Needed: 400,000 a year, two per toy safe. This is the fixed half of a door hinge.

Across the safe, measure from the door's centre line and front face. The pin, 2.6 mm thick and 37 mm long, stands upright 43.8 mm right and 1.5 mm in front. The frame's opening ends 46.7 mm right, and the frame's rear surface is 0.5 mm back. The side wall's inner face is 58.9 mm right and can be used from 7 mm back.

For heights, take the underside of the door's upper knuckle as zero. The door's knuckles fill 0 to 10 mm and −21 to −11 mm, with an outer radius of 2.4 mm. The door, about 170 g with its locks, must hang on this part.

The pin is slipped in by hand, from below at the upper hinge and from above at the lower one, and must not escape at the top. A pull on the locked door brings up to 27 N forward on the pin. Everything but the pin gets 0.08 mm of paint a face.

The pin is outside the opening and the fixing is inside, so the leaf has to reach through. I stamp it from 0.76 mm DC01: a flange with 12 mm on the wall for spot welds, a strip against the frame's back, and a stem that passes the opening's edge with 0.64 mm of room and curls round the pin.

There are two knuckles, each 10 mm long and 11 mm apart, so they interleave with the door's. The lower one's top sits 0.16 mm below the door's knuckle when bare. Two paint films fill that, and the door rests there. The bore is 3.0 mm, which leaves 0.24 mm of play after painting.

Between the knuckles the strip is cut back to 48 mm from the centre line, and the rest joins them. Even without help from the frame, 27 N × 14.7 mm on the 31 mm wide strip is 133 MPa, just below the 140 MPa I count on.

The top 3 mm is pinched flat by up to 1 mm once the pin is in, which closes that end.

CAD program (CadQuery, mm):

```python
"""Hinge leaf.

x = 0 is the door's centre line and y = 0 its front face, with y toward the back.
z = 0 is the middle of the leaf, 5.34 mm above the underside of the door's upper knuckle.
"""

import math

import cadquery as cq

WIDTH = 120
DEPTH = 100
CAP_DEPTH = 20
RIM_H = 3
SHELL_T, BEND_R = 0.5, 0.5
CAP_LAP, CAP_PLAY = 10, 0.1  # the frame's skirt is spot-welded over the side wall
MID_Y = DEPTH / 2 - RIM_H
WRAP_DEPTH = DEPTH - 2 * (CAP_DEPTH - CAP_LAP)
WALL = 2 * SHELL_T + CAP_PLAY
WALL_X = WIDTH / 2 - WALL
HINGE_X = 43.8
KNUCKLE_PITCH = 10.5
KNUCKLE_GAP = 0.5
PIN_D = 2.6
PIN_PLAY = 0.4
CURL = 290
PINCH, PINCH_L = 1, 3  # both ends of each hinge are then pinched, which shuts the pin in
BORE = PIN_D + PIN_PLAY
KNUCKLE = KNUCKLE_PITCH - KNUCKLE_GAP
HINGE_Y = -BORE / 2
BRACKET_T, WELD_LAP = 0.76, 12  # the flange lies on the side wall over this width
LEAF_L, LEAF_NOTCH_X = 2 * KNUCKLE_PITCH + KNUCKLE, 48
flange_end = MID_Y - WRAP_DEPTH / 2 + WELD_LAP
stem_x = HINGE_X + BORE / 2  # the stem's face towards the pin
land_top = SHELL_T + BRACKET_T
bend_outer = BEND_R + BRACKET_T


def curl_point(r, angle):
    """The point of the knuckle's section at radius r and this angle."""
    a = math.radians(angle)
    return HINGE_X + r * math.cos(a), HINGE_Y + r * math.sin(a)


def pinch_form(r):
    """The wedge by which a pinch from -y flattens radius r of a knuckle whose upper end is z = 0."""
    barrel = cq.Workplane("XY").circle(r + BRACKET_T / 2).extrude(-2 * PINCH_L)
    return (
        cq.Workplane("YZ")
        .polyline([(-r - PINCH, -2 * PINCH_L), (PINCH - r, 0), (-r - PINCH, 0)])
        .close()
        .extrude(BORE, both=True)
        .intersect(barrel)
    )


# flange, land, stem and knuckle are one bent strip
leaf = (
    cq.Workplane("XY")
    .moveTo(WALL_X, flange_end)
    .lineTo(WALL_X, SHELL_T + bend_outer)
    .tangentArcPoint((WALL_X - bend_outer, SHELL_T), relative=False)
    .lineTo(stem_x + bend_outer, SHELL_T)
    .tangentArcPoint((stem_x + BRACKET_T, SHELL_T - BEND_R), relative=False)
    .lineTo(stem_x + BRACKET_T, HINGE_Y)
    .threePointArc(
        curl_point(BORE / 2 + BRACKET_T, -CURL / 2),
        curl_point(BORE / 2 + BRACKET_T, -CURL),
    )
    .lineTo(*curl_point(BORE / 2, -CURL))
    .threePointArc(curl_point(BORE / 2, -CURL / 2), (stem_x, HINGE_Y))
    .lineTo(stem_x, land_top - bend_outer)
    .tangentArcPoint((stem_x + bend_outer, land_top), relative=False)
    .lineTo(WALL_X - bend_outer, land_top)
    .tangentArcPoint((WALL_X - BRACKET_T, land_top + BEND_R), relative=False)
    .lineTo(WALL_X - BRACKET_T, flange_end)
    .close()
    .extrude(LEAF_L / 2, both=True)
)
leaf = leaf.cut(
    cq.Workplane("XY").box(2 * LEAF_NOTCH_X, 2 * flange_end, KNUCKLE_PITCH + KNUCKLE_GAP)
)

knuckle_end = (HINGE_X, HINGE_Y, LEAF_L / 2)
leaf = leaf.union(pinch_form(BORE / 2).translate(knuckle_end))
leaf = leaf.cut(pinch_form(BORE / 2 + BRACKET_T).translate(knuckle_end))

result = leaf
```
